Design the sheet that roofs the fans' air duct and carries the power parts above it, 1,000 a year, indoors. In mm from midline/front face, heights from the underside, it meets side walls at ±213.3 (M4 clearance holes at 50 and 150 back, 109 high), lined to 21.5 back by 4 mm angles 101 high; fan-plate tabs 99 high with M4 threads at ±65 and ±197/68.5; and a heat sink 165 back, 77.5 to 93.5 high, between duct walls at ±182. On top, 100.5 high, stand busbar posts with M6 threads at −97.5, 32.5, 162.5/93 and −162.5, −32.5, 97.5/117; 350 g current transformers at −97.5, 32.5, 162.5/130, with M4 feet ±28 and ±21 from there; and barrier feet (M4) at −66.5 and 63.5/91, while fan leads rise at −196/28 and are clipped at −145, −80, −15, 50/28, and sensor leads at −198/135.

Air that slips over the heat sink misses the fins, and the deck's underside is 5.5 mm above the sink's top. A lip at the rear edge therefore hangs down 15 mm and closes that gap, 0.5 mm before the sink's front.

The deck is 1.5 mm galvanised steel, laser cut and folded. Side flanges 18 mm high stiffen it and take M4 screws from outside the case. They start 25 mm back, behind the angles on the walls, and the sheet in front of them is narrowed to pass between the angles with 1 mm at each side.

The posts are bolted from below through 6.6 mm holes, before the deck goes into the case. Transformers and barriers are screwed from above into pressed-in M4 nuts, as nobody can reach underneath by then.

Nine slots, 30 × 4 mm, bleed a little air up to the bars. An 18 mm hole takes a grommet for the fan leads, and 4.8 mm holes take the cable clips.

The model, in CadQuery:

```python
"""Deck. Roof of the intake and the plenum; it carries the posts and current transformers."""

import cadquery as cq

SIDES = (-1, 1)
CLEAR = {2.5: 2.9, 3: 3.4, 4: 4.5, 5: 5.5, 6: 6.6, 8: 8.4, 10: 11, 12: 13.5}
CLINCH = {3: (4.2, 6.3, 1.5), 4: (5.4, 7.9, 2), 5: (6.4, 8.7, 2), 6: (8.7, 11, 4), 8: (10.5, 12.7, 5.5)}  # hole, body, height
GROMMET_HOLE = 18
T = 1.5  # sheet; its cut edges are brushed, and drawn square
R = 1.5  # inside bend radius
BEND = R + T
WIDTH = 433
HALF = WIDTH / 2
FIT = 0.2  # on each face of a side wall, for paint and the scatter of the bends
WALL = HALF - T - FIT  # outer face of a side wall
INSIDE = WALL - T
NEST = INSIDE - FIT  # outer face of what stands between the walls
FLANGE = 18
BRACKET_T = 4
VENT_W = 4
PHASE_PITCH = 130
PHASE_X = (-PHASE_PITCH, 0, PHASE_PITCH)  # C, B, A
GRID_X = [x + PHASE_PITCH / 4 for x in PHASE_X]
LOAD_X = [x - PHASE_PITCH / 4 for x in PHASE_X]
GRID_Z = 167.5
SEAT_LOW = -6
TONGUE_T = 3
TONGUE_TOP = SEAT_LOW - TONGUE_T
FAN_Y = 40
FAN_T = 38
PLATE_Y = FAN_Y + FAN_T
TAB_SCREW = 11
PLATE_TOP_X = (-197, -65, 65, 197)
DUCT_X = 182
BAR_T = 5
GRID_BAR_Z = GRID_Z + TONGUE_TOP - TONGUE_T - BAR_T  # undersides
MODULE_SHIFT, MODULE_Y = 20, 255  # to the right of its load terminal
MODULE_X = [x + MODULE_SHIFT for x in LOAD_X]
SINK_L = 180
SINK_FRONT = MODULE_Y - SINK_L / 2
GRID_POST_H, GRID_POST_Y, LOAD_POST_Y = 50, 93, 117
DECK_Z = GRID_BAR_Z - GRID_POST_H
DECK_FRONT, DECK_REAR, DECK_LIP = 11, SINK_FRONT - 0.5, 15
DECK_SCREW_Y, SIDE_START, SIDE_SCREW = (50, 150), 25, 10
BLEED_Y, BLEED_PITCH = 144, 8
CT_Y = 130
CT_FEET = (56, 42)
BARRIER_X = 85
BARRIER_SCREW_X = -9
BARRIER_TOE_Y = 91  # its front foot, on the deck
FAN_LEAD_AT = (-196, 28)
MOUNT_HOLE = 4.8
FAN_TIE_X = (-145, -80, -15, 50)  # under the deck
DECK_TIE_AT = (-198, 135)


def corners(size):
    return [(a * size[0] / 2, b * size[1] / 2) for a in SIDES for b in SIDES]


PLATE_SCREWS = [(x, PLATE_Y + T - TAB_SCREW) for x in PLATE_TOP_X]
DECK_SCREWS = [(y, DECK_Z - T + SIDE_SCREW) for y in DECK_SCREW_Y]
GRID_POSTS = [(x, GRID_POST_Y) for x in GRID_X]
LOAD_POSTS = [(x, LOAD_POST_Y) for x in LOAD_X]
CT_SCREWS = [(x + dx, CT_Y + dy) for x in GRID_X for dx, dy in corners(CT_FEET)]
BARRIER_TOES = [(x + BARRIER_X + BARRIER_SCREW_X, BARRIER_TOE_Y) for x in MODULE_X[:2]]
DECK_MOUNTS = [(x, FAN_LEAD_AT[1]) for x in FAN_TIE_X] + [DECK_TIE_AT]


def block(width, y0, y1, z0, z1):
    """A block centred on x, between two pairs of faces."""
    return cq.Workplane("XY", origin=(0, y0, z0)).box(width, y1 - y0, z1 - z0, centered=(True, False, False))


def pierce(body, spots, d):
    """Holes through the floor of the deck."""
    return body.cut(cq.Workplane("XY", origin=(0, 0, under)).pushPoints(spots).circle(d / 2).extrude(T))


under, top = DECK_Z - T, DECK_Z - T + FLANGE
end, apron = DECK_REAR - BEND - 1, NEST - BRACKET_T - 1

# floor and side flanges
deck = (
    block(2 * NEST, SIDE_START, end, under, top)
    .edges("|Y and <Z").fillet(BEND)
    .cut(block(2 * (NEST - T), SIDE_START, end, DECK_Z, top + T).edges("|Y and <Z").fillet(R))
)
deck = deck.union(block(2 * apron, DECK_FRONT, SIDE_START, under, DECK_Z))

# rear lip
lip_width = 2 * (DUCT_X - 0.5)
lip = (
    block(lip_width, end, DECK_REAR, DECK_Z - DECK_LIP, DECK_Z)
    .edges("|X and >Y and >Z").fillet(BEND)
    .cut(block(lip_width, end, DECK_REAR - T, DECK_Z - DECK_LIP, under).edges("|X and >Y and >Z").fillet(R))
)
deck = deck.union(lip)

# bleed air for the bars and snubbers
deck = deck.cut(
    cq.Workplane("XY", origin=(0, 0, under))
    .pushPoints([(x, BLEED_Y + k * BLEED_PITCH) for x in LOAD_X for k in (-1, 0, 1)])
    .slot2D(30, VENT_W)
    .extrude(T)
)

# clinch nuts in both side flanges, then in the floor
deck = deck.cut(cq.Workplane("YZ").pushPoints(DECK_SCREWS).circle(CLINCH[4][0] / 2).extrude(HALF, both=True))
deck = pierce(deck, CT_SCREWS + BARRIER_TOES, CLINCH[4][0])
deck = pierce(deck, PLATE_SCREWS, CLEAR[4])
deck = pierce(deck, GRID_POSTS + LOAD_POSTS, CLEAR[6])
deck = pierce(deck, [FAN_LEAD_AT], GROMMET_HOLE)
deck = pierce(deck, DECK_MOUNTS, MOUNT_HOLE)

result = deck
```
